A gear motor turns a drum whose crank moves a valve's piston. This part holds motor, drum and switch in line. Origin: piston rod's axis at the mounting face; x along the drum, y outward, z up; mm.

- Mounting: 3.5 screws at (x, z) (0, ±24.5), (36, ±12.5).
- Keep clear: the 6 mm rod and its swinging link at x 0; a 4 mm stem at x 36, z 0, whose 8 mm spring stands on this part; the drum's 64 mm disc at x 11 to 14.5, which works the switch's roller, and its 40 mm cam at x 28 to 38.
- Drum axis: y 52, z 0. Its 24 mm bush has its flange against x 16, toward the rod, and a 3 mm peg at y 70.
- Motor: face at x 54, 13 mm boss; M4 screws at z −13 and 35, y 37 and 67. It must be able to shift 0.5 mm to find the drum's line.
- Switch: on face x 16, two M2 screws at z 46.4, y 53.6 and 63.
- Forces: 300 N along y at the crank; 3.5 N m.
- Dry indoor air. 20,000 a year.

Two walls on one base can be a single stamping with two bends, so the holes keep the accuracy of one tool. I take 2 mm galvanised steel, thick enough to tap for the switch's M2 screws.

The piston's force runs along y, in the plane of both walls, which therefore pull and push but hardly bend. The base between bend and screws does bend, so its give at 300 N is to be measured.

The drum's wall rises from a tongue 34 mm wide. Slots of 3 mm beside it let it bend without tearing. Two legs run on past the tongue to the screws at x 0, and the rod and link move freely between them. The motor's wall has 5 mm holes for M4 screws, which gives the 0.5 mm of shift each way. The bush's hole is 24.1 mm, with a 3.3 mm hole for its peg.

CAD program (CadQuery, mm):

```python
"""Drive bracket. The origin is the brief's, but X is the brief's z (up), Y its x (along the drum) and Z its y (outward); a wall's upper half lies toward +X."""

import math

import cadquery as cq

FRONT = 78
STEM_X = 36
HEAD_SCREWS = ((0, 24.5), (0, -24.5), (STEM_X, 12.5), (STEM_X, -12.5))  # x, z
PISTON_ENDS = (-39.5, 45)
ROD_PIN = 53
CRANK = 12
LINK = 34
BACKWASH = -8
PIN_Y = PISTON_ENDS[1] + ROD_PIN
DRUM_Y = PIN_Y + BACKWASH + LINK + CRANK
DISC_R = 32
BUSH_D = 24
BUSH_PEG_D = 3
BUSH_PEG_R = 18
STEM_D = 4
PLATE_T = 3.5
THRUST_T = 2.5
SHEET = 2
BEND_R = 2
BRACKET_Y = FRONT + PLATE_T + THRUST_T
BEARING_X = 16
MOTOR_X = 54
BRACKET_W, TONGUE_W, RELIEF, LEG_END, BEARING_R = 62, 34, 3, -6, 27
SHAFT_H = DRUM_Y - BRACKET_Y
MOTOR_HOLES = [(z, y) for z in (-13, 35) for y in (-15, 15)]  # from the shaft
MOTOR_PLAY = 1  # in its holes the motor finds the line of the drum; its screws are tightened last
SWITCH_Y, SWITCH_Z = DRUM_Y + 6.3, DISC_R + 14.4  # the disc holds the roller midway between its operating point and its stop
SWITCH_PITCH = 9.5
BRACKET_BASE = [(BRACKET_W / 2, LEG_END, 4), (TONGUE_W / 2 + RELIEF, LEG_END, 4), (TONGUE_W / 2 + RELIEF, BEARING_X + 7, 1.4), (TONGUE_W / 2, BEARING_X + 7, 1.4)]
BEARING_WALL = [(TONGUE_W / 2, SHAFT_H - 21, 3), (BEARING_R, SHAFT_H - 11, 10), (BEARING_R, SHAFT_H + BEARING_R, 25)]
SWITCH_SIDE = [BEARING_WALL[0], (SWITCH_Z + 5.6, SHAFT_H - 8, 6), (SWITCH_Z + 5.6, SHAFT_H + 18, 6), (10, SHAFT_H + BEARING_R, 20)]  # that wall's upper half
MOTOR_WALL = [(BRACKET_W / 2, SHAFT_H + 22, 4)]
MOTOR_SIDE = [(BRACKET_W / 2, SHAFT_H - 32, 4), (42, SHAFT_H - 22, 4), (42, SHAFT_H + 22, 4)]  # that wall's upper half
BASE_HOLES = [(z, x, 3.8) for x, z in HEAD_SCREWS] + [(0, STEM_X, STEM_D + 0.5)]
BEARING_HOLES = [(0, SHAFT_H, BUSH_D + 0.1), (0, SHAFT_H + BUSH_PEG_R, BUSH_PEG_D + 0.3)]
SWITCH_HOLES = [(SWITCH_Z, SWITCH_Y - BRACKET_Y + side * SWITCH_PITCH / 2, 2) for side in (-1, 1)]
MOTOR_WALL_HOLES = [(0, SHAFT_H, 15)] + [(z, SHAFT_H + y, 4 + MOTOR_PLAY) for z, y in MOTOR_HOLES]


def sheet_face(half, holes, other=None):
    corners = half + [(-x, y, r) for x, y, r in (other or half)[::-1]]
    points = [(x, y) for x, y, r in corners]
    face = cq.Sketch().polygon(points + points[:1])
    for x, y, r in corners:
        if r:
            face = face.reset().vertices(cq.selectors.NearestToPointSelector((x, y, 0))).fillet(r)
    for x, y, d in holes:
        face = face.reset().push([(x, y)]).circle(d / 2, mode="s")
    return face.reset()


outer = BEND_R + SHEET
base = sheet_face([(BRACKET_W / 2, MOTOR_X - outer, 0), *BRACKET_BASE, (TONGUE_W / 2, BEARING_X + outer, 0)], BASE_HOLES)
bracket = cq.Workplane("XY").placeSketch(base).extrude(SHEET)
for y, way, wall, other, holes in ((BEARING_X, 1, SWITCH_SIDE, BEARING_WALL, BEARING_HOLES + SWITCH_HOLES), (MOTOR_X, -1, MOTOR_SIDE, MOTOR_WALL, MOTOR_WALL_HOLES)):
    foot = (wall[0][0], outer, 0)
    upright = (
        cq.Workplane("XZ", origin=(0, y, 0))
        .placeSketch(sheet_face([foot, *wall], holes, [foot, *other]))
        .extrude(-way * SHEET)
    )
    centre = y + way * outer
    mid = math.sqrt(0.5)
    bend = (
        cq.Workplane("YZ")
        .moveTo(y, outer)
        .threePointArc((centre - way * outer * mid, outer - outer * mid), (centre, 0))
        .lineTo(centre, SHEET)
        .threePointArc((centre - way * BEND_R * mid, outer - BEND_R * mid), (y + way * SHEET, outer))
        .close()
        .extrude(wall[0][0], both=True)
    )
    bracket = bracket.union(bend).union(upright)

result = bracket
```
